This housing holds the motor of the robot's ankle and knee joints, and its far end is the leg's second bearing seat. Datum: its front face, depths going back, mm; angles run anticlockwise, seen from the front.

Front: a 115 pilot enters 1.5; eight M6 on a 126 circle, every 45 degrees from 22.5, clamp gear and housing, and two M3 on that circle, at 45 and 225, hold the motor together. The stator is 115 x 25, at depth 7.5 to 32.5, with windings 5 longer each way. The rotor's rear bearing, 40 x 52 x 7, starts at 38.5. Behind it come a brake, 82 x 12, and at 62.5 a drive board of 83, both on M3 at a 75 circle: brake at 30 and 270 degrees, board at 90, 210 and 330. Both have a gap at 112 for the motor's leads. The board must come out rearward.

The far plate's bearing, 114.3 x 127 x 6.35, sits at 70 and takes up to 2 kN. Cables of 8 and 6 enter from the side, at 270 degrees; the one of 8 passes the board's rim, turns back through the board's middle and runs on unbroken. A sleeve of 144 bore wraps 200 degrees of the housing at the ankle and 244 at the knee, and leaves the cables' side open. 100 a year.

Stator, rotor bearing and leg bearing must share one axis, so I turn the housing from 6061 bar in two set-ups and then drill it. Aluminium also carries the stator's heat outward.

The outside is 138 mm, which leaves 11.5 mm of wall round the 115 bore for the M6 threads, 16 deep. The stator rests on a narrow ledge at 32.5. An 8 mm wall behind it holds the rotor's bearing against a 1 mm lip and has five M3 threads for brake and board. A 5.5 mm hole lets the motor's leads through.

The rear end is a hollow stub, 114.31 mm outside, so the leg's bearing sits slightly tight. A low shoulder touches only its inner ring. The stub's bore is 107.7, so the 83 mm board comes out through it without taking the joint apart; a closed end would block that. The cable of 8 runs unbroken through the board's middle, so it must first be unplugged at one end and drawn out of the joint. The cables enter by an 18 mm hole in the side, just ahead of the stub.

The part in CadQuery (millimetres):

```python
"""Motor housing 40.

z = 0 is the joint's output face. The housing's front face lies at z = -72.5, and depths from it run toward -z.
Notch, groove, yoke holes and cover holes belong to other housings, and are not cut here.
"""

import math
import cadquery as cq

PITCH = {3: 0.5, 6: 1}
LEAD = 0.5  # lead-in chamfers
SLIP = 0.02
TIGHT = 0.01  # a bearing on its shaft: k5


def polar(r, a):
    return r * math.cos(math.radians(a)), r * math.sin(math.radians(a))


def half_section(points):
    """A turned outline of (radius, z) corners; a third number chamfers that corner."""
    out = []
    for before, corner, after in zip(points[-1:] + points[:-1], points, points[1:] + points[:1]):
        for other in (before, after) if len(corner) > 2 else ():
            part = corner[2] / math.dist(corner[:2], other[:2])
            out.append((corner[0] + (other[0] - corner[0]) * part, corner[1] + (other[1] - corner[1]) * part))
        if len(corner) == 2:
            out.append(corner)
    return out


def thread_depth(m):
    """Full depth of a blind tapped hole: two diameters of screw, and room for tip and tap."""
    return math.ceil(2 * m + 4 * PITCH[m])


NOSE = 2.5  # the output stands this far out of its bearing
SPIGOT = 1.5  # depth of every pilot
KIT_HOLES, BRAKE_HOLES = (90, 210, 330), (30, 270)  # the board's screws; the brake has its own, and stays on while a board is changed
LEAD_HOLE, LEAD_ANGLE = 5.5, 112  # way of the motor's leads, through wall, brake and the board's rim
PORT_D = 18  # ahead of a stub, a hole takes the notch's place
LEG_STUB = (114.3, 127, 6.35)  # ankle and knee end in a hollow stub, which runs in this bearing; the board comes out through it, and the harness passes its rim

motor_d, stack, length = 115, 25, 35  # length over the windings
gap_d, rim = 87, 2.8

bearing = (40, 52, 7)  # bore, outside, width
kit_pcd, kit_m = 75, 3

d = 138  # outside
pcd, m, n = 126, 6, 8  # the long screws: circle, thread, number
bearing_h, ring_h, spline_h, plate_h = 18, 31, 17, 4  # the stack: outer ring, gear ring, circular spline, bearing plate
width = 142.5  # from the output to the far cheek

first_hole = 22.5
first_keeper = first_hole + 180 / n  # two short screws make a closed cartridge of motor and circular spline
front = -NOSE - bearing_h - ring_h - spline_h - plate_h  # of the motor housing
overhang = (length - stack) / 2
stack_low = front - SPIGOT - 1 - overhang - stack
wall_top = stack_low - overhang - 1
rear_bearing = wall_top - bearing[2]
wall_low = rear_bearing - 1
rear = 1 - width
skirt = LEG_STUB[0] / 2 - 3.3  # inside radius, round brake and board
port = rear + PORT_D / 2 + 1.5
lead_r = min(max(kit_pcd / 2, gap_d / 2 + 3), skirt - 3.5)

seat, lip, bore = (bearing[1] + SLIP) / 2, bearing[1] / 2 - 1.2, motor_d / 2
ledge = bore - rim + 1  # the stack rests on it
stub, end = (LEG_STUB[0] + TIGHT) / 2, rear - 1 - LEG_STUB[2]

section = half_section([
    (bore, front, LEAD),
    (d / 2, front, LEAD),
    (d / 2, rear, LEAD),
    (stub + 1.5, rear),
    (stub + 1.5, rear - 1),
    (stub, rear - 1),
    (stub, end, LEAD),
    (skirt, end, LEAD),
    (skirt, wall_low),
    (lip, wall_low),
    (lip, rear_bearing),
    (seat, rear_bearing),
    (seat, wall_top, 0.3),
    (ledge, wall_top),
    (ledge, stack_low),
    (bore, stack_low),
])

front_plane = cq.Workplane("XY", origin=(0, 0, front))
wall_plane = cq.Workplane("XY", origin=(0, 0, wall_top))
port_plane = cq.Workplane("XZ", origin=(0, -d / 2, port))

housing = (
    cq.Workplane("XZ")
    .polyline(section)
    .close()
    .revolve(360, (0, 0, 0), (0, 1, 0))
    .copyWorkplane(front_plane)
    .polarArray(pcd / 2, first_hole, 360, n)
    .hole(m, thread_depth(m))
    .copyWorkplane(front_plane)
    .polarArray(pcd / 2, first_keeper, 360, 2)
    .hole(kit_m, thread_depth(kit_m))
    .copyWorkplane(wall_plane)
    .pushPoints([polar(kit_pcd / 2, a) for a in KIT_HOLES + BRAKE_HOLES])
    .hole(kit_m, wall_top - wall_low)
    .copyWorkplane(wall_plane)
    .pushPoints([polar(lead_r, LEAD_ANGLE)])
    .hole(LEAD_HOLE, wall_top - wall_low)
    .copyWorkplane(port_plane)
    .pushPoints([(0, 0)])
    .hole(PORT_D, d / 2 - skirt + 2)
)

result = housing
```
